An 8 mm rotor shaft on a model helicopter must not drop through its upper bearing. The part that prevents this sits on the shaft directly above the bearing, whose inner ring is 10.6 mm across and turns with it, while the outer ring stands still. The chassis leaves a round recess of 15.5 mm there, and control parts come down to 12 mm above the bearing. With the blades set to push downward, the load is up to 60 N. It has to come off with a hex key when the shaft is changed. 10,000 a year.

Anything that touches the bearing's outer ring would drag, so the lower end is a nose of 10.4 mm, 1 mm high, which meets only the inner ring.

The rest is a plain ring, 14 mm across and 8 mm high in all. It turns in the recess with 0.75 mm to spare. The bore is 8.03 mm and slips over the shaft. That leaves a 3 mm wall, enough for six turns of an M3 thread, and a 3 mm set screw ends flush with the outside.

Tightened with 0.5 N m, the screw presses with about 800 N. At a friction of 0.15 on the screw's tip and on the bore opposite, that holds some 240 N, four times the load. Free-cutting steel makes it a quick job on a bar lathe, and zinc keeps off rust.

The model, in CadQuery:

```python
"""Mast collar."""

import cadquery as cq

MAST_D = 8
COLLAR_D, COLLAR_H, COLLAR_NOSE_D, COLLAR_NOSE_H = 14, 8, 10.4, 1

collar = (
    cq.Workplane("XY")
    .circle(COLLAR_NOSE_D / 2)
    .extrude(COLLAR_NOSE_H)
    .faces(">Z")
    .workplane()
    .circle(COLLAR_D / 2)
    .extrude(COLLAR_H - COLLAR_NOSE_H)
    .faces(">Z")
    .workplane()
    .hole(MAST_D + 2 * 0.015)
)

bore = cq.Workplane("YZ", origin=(0, 0, COLLAR_H - 3)).circle(3 / 2).extrude(COLLAR_D)

result = collar.cut(bore)
```
